Front and both sides of a box that holds the inverters on a crane's trolley. The box itself has only a back, top and bottom.

- Datum: centre of the box's front; x across, y up.
- Box: 364 wide, 250 high, 147 deep, with square side edges. M5 threads in its front lips at x ±160, y ±105.
- A 400 W braking resistor, 1.9 kg, mounts on the outside, so that its heat stays out. Its feet take M5 screws at (−165, 15) and (121, 15), put in from outside.
- Its cable enters through an M20 gland at (140, −55).
- An M5 earth screw goes at (80, −70), from inside.
- The part comes off for service with the resistor on it, one person lifting.
- No loose nuts that could fall among live parts. Five a year.

A single U of sheet closes three sides without a weld. I use 3 mm aluminium, laser-cut and bent twice: it is light to lift off and spreads some of the resistor's heat.

The bends have a 4.5 mm inner radius, and the box's edges are square. So the sides stand 4.5 mm outside the box, where the edges clear the curve. The lid is 248 mm high, 1 mm short of the box at top and bottom, and its sides reach right back over the 147 mm depth.

Sheet of 3 mm holds under four turns of M5, too few for a resistor that is carried about on a trolley. The two feet and the earth screw therefore get 6.4 mm holes for self-clinching nuts, which are pressed in and can't fall among live parts. Four 5.5 mm holes take the lid's own screws, and a 20.5 mm hole the gland. It is powder-coated, with the earth point masked.

The model, in FreeCAD:

```python
"""Control box lid."""

import FreeCAD as App
import Part
from FreeCAD import Vector


def grid(xs, ys):
    return [(x, y) for x in xs for y in ys]


def both(size):
    return -size, size


BEND = 1.5  # inner bend radius, in thicknesses
CLEAR = {3: 3.2, 4: 4.5, 5: 5.5, 6: 6.6, 8: 9, 10: 11, 12: 13.5, 18: 18.5, 20: 20.5, 32: 32.5}
CLINCH = {4: (5.4, 7.9), 5: (6.4, 8.7)}  # self-clinching nut: hole, body
CONTROL = (364, 147, 250)
CONTROL_T = 3
CONTROL_LID_SCREWS = grid(both(160), both(105))
RESISTOR_AT = (-65, 15)
RESISTOR_SCREWS = grid([-100, 186], [0])
LID_GLAND = (140, -55)
LID_STUD = (80, -70)

LID_NUTS = [*[(RESISTOR_AT[0] + u, RESISTOR_AT[1] + v) for u, v in RESISTOR_SCREWS], LID_STUD]


def bend(shape, x, z, radius):
    """Round the two long edges at -x and x, at height z."""
    edges = [
        e for e in shape.Edges
        if abs(abs(e.CenterOfMass.x) - x) < 0.01
        and abs(e.CenterOfMass.y) < 0.01
        and abs(e.CenterOfMass.z - z) < 0.01
    ]
    return shape.makeFillet(radius, edges)


def hole(at, diameter):
    return Part.makeCylinder(diameter / 2, CONTROL_T + 2, Vector(at[0], at[1], -1))


wide, deep, high = CONTROL
side, mid = wide / 2 + (BEND + 0.5) * CONTROL_T, CONTROL_T / 2
outer, inner = side + mid, side - mid
length = high - 2

section = [
    (-outer, -deep),
    (-outer, CONTROL_T),
    (outer, CONTROL_T),
    (outer, -deep),
    (inner, -deep),
    (inner, 0),
    (-inner, 0),
    (-inner, -deep),
]
points = [Vector(x, -length / 2, z) for x, z in section]
lid = Part.Face(Part.makePolygon(points + points[:1])).extrude(Vector(0, length, 0))
lid = bend(lid, outer, CONTROL_T, (BEND + 1) * CONTROL_T)
lid = bend(lid, inner, 0, BEND * CONTROL_T)

holes = [hole(at, CLEAR[5]) for at in CONTROL_LID_SCREWS]
holes += [hole(at, CLINCH[5][0]) for at in LID_NUTS]
holes.append(hole(LID_GLAND, CLEAR[20]))

result = lid.cut(holes)
Part.show(result)
```
